- Stiffens a folded steel saddle that carries a rover's camera mast, so that it doesn't sway sideways.
- The saddle is an upside-down U of 3 mm sheet, 432 mm wide inside, with an inside bend radius of 3 mm. Its skirts are about 120 mm wide and lean 36° forward; their front edges are 347 mm long. They are bolted at the foot.
- The rib joins deck and skirts just behind those front edges.
- Mast and cameras weigh 12 kg: 120 N sideways at 1 g.
- Below the deck's underside, on the centre line:
  - from 56 mm down, an equipment plate 326 mm wide;
  - from 108 mm down, the rover's body, 386 mm wide.
- Outdoors. One per rover, 20 a year.

Sideways, a skirt is just thin sheet: 120 x 3³/12 = 270 mm⁴. A leg of 4 x 20 mm standing on edge has 4 x 20³/12 = 2,670 mm⁴, ten times as much. So the rib is a flat portal frame, laser cut from 4 mm S235 like the saddle's steel, and welded in.

The body leaves 23 mm beside each skirt. The legs are 20 mm wide, which keeps 3 mm clear. They taper to 10 mm at the foot, where a portal on bolted feet bends least. They are 350 mm long, to follow the whole front edge.

The cross beam is 55 mm deep. Leaning at 36° it hangs 47 mm below the deck and clears the equipment plate. Rounded inner corners lead the bending from beam to legs. The two top corners are cut off by 6 x 8 mm to pass the saddle's inside bends.

The model, in build123d:

```python
"""Saddle rib."""

from build123d import *

ARM_X = 146
BRACKET_T = 25
BRACKET_OUT = ARM_X + BRACKET_T
SHEET_T = 3  # also the inside bend radius
SADDLE_POST_L = 45
DECK_W = 2 * (BRACKET_OUT + SADDLE_POST_L + SHEET_T)
RIB_T = 4
RIB_OUTLINE = [(6, 0), (0, -8), (0, -350), (10, -350), (20, -290), (20, -110), (51, -55)]  # in from the skirt, and up its slope


def both_sides(half):
    return half + [(-x, y) for x, y in reversed(half)]


def outline(points, radius):
    """A polygon with one corner radius, or one for each corner."""
    radii = radius if isinstance(radius, list) else [radius] * len(points)
    if sum(a[0] * b[1] - a[1] * b[0] for a, b in zip(points, points[1:] + points[:1])) < 0:
        points, radii = points[::-1], radii[::-1]
    with BuildSketch(mode=Mode.PRIVATE) as shape:
        Polygon(*points, align=None)
        for point, r in zip(points, radii):
            if r:
                fillet(shape.vertices().sort_by_distance(point)[0], r)
    return shape.sketch


def plate_with_holes(shape, thickness, *holes):
    """A flat piece. holes: (diameter, places)."""
    with BuildPart() as plate:
        with BuildSketch():
            add(shape)
            for d, points in holes:
                with Locations(*points):
                    Circle(d / 2, mode=Mode.SUBTRACT)
        extrude(amount=thickness)
    return plate.part


radii = [0, 0, 0, 4, 100, 40, 30]

result = plate_with_holes(outline(both_sides([(DECK_W / 2 - SHEET_T - x, y) for x, y in RIB_OUTLINE]), radii + radii[::-1]), RIB_T)
```
